When a tilting beam reaches level or upright, a stop screw on the fixed side has to meet something solid. That is your part, and it also ties the beam's yoke together.

Work from the tilt pin's axis. The yoke's floor lies 141 mm below it. Two upright plates, 80 mm wide and centred on the pin, stand on that floor with their inner faces 100 mm apart. Your part goes between them, towards their front edges. An M12 screw strikes its front face 84 mm below the pin with up to 8.4 kN, and another strikes its rear face 100 mm below the pin with 7 kN. Both screws are adjustable. Keep outside a 50 mm radius round the pin, where a fixed eye turns. Sixty a year, indoors.

Both screws push square to one plane, so a single upright plate can take them on its two faces. It fills the 100 mm between the side plates and is welded to them and to the floor, which boxes in the yoke.

It is 66 mm high, so its top edge lies 75 mm below the pin. That covers both strike points and stays well outside the fixed eye.

Thickness follows from the larger blow. Taken as a simple beam between the side plates, 8.4 kN at mid-span gives 210 N m, and a 66 × 15 mm section carries that at 85 MPa. The blow lands near the free top edge, which raises the stress there, but the welded side edges about halve the moment, so S235 is enough.

The outline is a plain rectangle, laser-cut, with square corners that meet the neighbouring plates for welding.

The model, in CadQuery:

```python
"""Middle yoke web, drawn lying on its rear face: x runs across the yoke, y up and z to the front.

The origin is the middle of the rear face, 108 mm below the tilt pin's axis and 25 mm in front of it,
so the front face lies flush with the side plates' front edges.
"""

import cadquery as cq

FORK_IN = 50
YOKE_WEB_H = 66
YOKE_WEB_T = 15

length = 2 * FORK_IN
width = YOKE_WEB_H
thick = YOKE_WEB_T

result = cq.Workplane("XY").box(length, width, thick, centered=(True, True, False))
```
